When a folding aircraft arm is let go, its weight turns it down with 4.8 N m through 90°. Two of these pieces, one on each side of the hinge's knuckle, must slow it.

Measured from the hinge pin's axis (pin 6 mm): the aluminium knuckle is 14 mm wide and turns in a fork slot 16.2 mm wide. The slot's flat back is 5.8 mm behind the axis and its roof 7 mm above, with 1.6 mm radii where the roof meets the slot's sides. In front, the moving arm leaves a radius of 5.8 mm free, but only 5.4 mm right beside the knuckle, where its recess has a 1.6 mm corner radius too. The knuckle's side faces have 8 mm bores, in which the bushes sit 0.5 mm deep. Springs press the stack together with 1.2 kN through a sleeve of 6 by 8 mm on the pin. The pieces must stay still while the knuckle turns.

Dust and damp get in; no grease. 2,400 a year.

I need a flat, hard-wearing face that runs dry on aluminium, so it is phosphor bronze, laser cut from hard-rolled strip and tumbled to take off the burr.

The slot is 2.2 mm wider than the knuckle, and each of the two plates is 1 mm thick. The spring sleeve presses inside the knuckle's 8 mm bore, so the plate has to carry the force across to the face around it: 1,200 N / (π x 8 x 1 mm) = 48 MPa in shear.

The front is round, 5.3 mm in radius, to stay clear of the moving arm. The back is square and reaches 5.7 mm from the axis. It stands 0.1 mm off the slot's flat back, so the plate can't turn with the knuckle, and needs no pin or tab. The bore is 6.15 mm, free on the pin. With a friction coefficient of 0.35 the pair gives about 3.9 N m, enough to slow the arm but not to hold it level.

CAD program (FreeCAD, mm):

```python
"""Friction plate."""

import FreeCAD as App
import Part
from FreeCAD import Vector

SLIP = 0.15  # play of the bore on the hinge pin
PIN_D = 6
KNUCKLE_ROOM = 5.8
SIDE_PLAY = 0.1
SHOE_R, SHOE_T = 5.3, 1  # a friction plate on each side of the knuckle; their 3.5 to 4.5 N m brake the arm's 4.8 and hold it folded

back_x = -(KNUCKLE_ROOM - SIDE_PLAY)
back = Part.makePolygon([
    Vector(0, SHOE_R, 0),
    Vector(back_x, SHOE_R, 0),
    Vector(back_x, -SHOE_R, 0),
    Vector(0, -SHOE_R, 0),
])  # its square back stands against the slot's, so that it can't turn
front = Part.Arc(Vector(0, -SHOE_R, 0), Vector(SHOE_R, 0, 0), Vector(0, SHOE_R, 0)).toShape()

plate = Part.Face(Part.Wire(back.Edges + [front])).extrude(Vector(0, 0, SHOE_T))
plate = plate.cut(Part.makeCylinder((PIN_D + SLIP) / 2, SHOE_T + 2, Vector(0, 0, -1)))

result = plate
Part.show(result)
```
